A counter's two steel doors, 360 x 755 mm in 1.5 mm sheet, are too limp alone. Each gets a stiffening frame on its inside; this is the frame's horizontal member, at top and bottom.

Distances run from the line where the doors meet:

- The door covers 3 to 363 mm.
- A fixed bar behind the doors reaches to 20 mm. The hinge straps begin at 294 mm, at the same height as this member.
- Two uprights, 20 mm wide, end against it, centred at 76 and 281 mm.
- Someone may pull at a door's free corner with 50 N.

It must be weldable to thin sheet and take the door's paint. Quantity: 160 a year.

Square tube of 20 x 20 x 1.5 mm suits this: its wall matches the door's sheet, so both heat alike under short stitch welds. It is S235, sawn square at both ends and powder coated with the door.

The length is 266 mm, from 25 to 291 mm. That leaves 5 mm to the fixed bar and 3 mm to the hinge straps, and the end is flush with the outer upright.

A tube's second moment of area is about 5,800 mm⁴. Two of them give 11,700 mm⁴, against 755 x 1.5³ / 12 = 212 mm⁴ for the sheet alone, so the frame sets the door's stiffness. There are no holes to drill.

The part in build123d (millimetres):

```python
"""Door rail. It lies along x about its own middle, which is 158 mm from the line where the doors meet."""

from build123d import *

BRACE = 20
BRACE_WALL = 1.5
BRACE_R = 3
BRACE_FROM, STILES_X = 25, (76, 281)  # from the line where the doors meet
BRACE_L = STILES_X[1] + BRACE / 2 - BRACE_FROM


def drilled(drills):
    """Cuts holes with their drill points, threads and countersinks."""
    tools = []
    for h in drills:
        r = (h.ream or h.d) / 2
        mouth = h.tap / 2 or r
        side = [(h.sink / 2, -1), (h.sink / 2, 0), (mouth, h.sink / 2 - mouth)] if h.sink else [(mouth, -1)]
        side += [(mouth, h.tap_depth), (r, h.tap_depth)] if h.tap else []
        outline = Face(Wire.make_polygon([(x, 0, z) for x, z in [(0, -1), *side, (r, h.depth), (0, h.depth + 0.3 * h.d)]]))
        tools.append(Plane(h.at, z_dir=h.along) * Solid.revolve(outline, 360, Axis.Z))
    add(tools, mode=Mode.SUBTRACT)


length = BRACE_L
length = length
size = BRACE
wall = BRACE_WALL
corner = BRACE_R
drills = ()
cuts = ()

with BuildPart() as tube:
    with BuildSketch(Plane.YZ):
        RectangleRounded(size, size, corner)
        RectangleRounded(size - 2 * wall, size - 2 * wall, corner - wall, mode=Mode.SUBTRACT)
    extrude(amount=length / 2, both=True)
    for plane in cuts:
        split(bisect_by=plane, keep=Keep.BOTTOM)
    if drills:
        drilled(drills)

result = tube.part
```
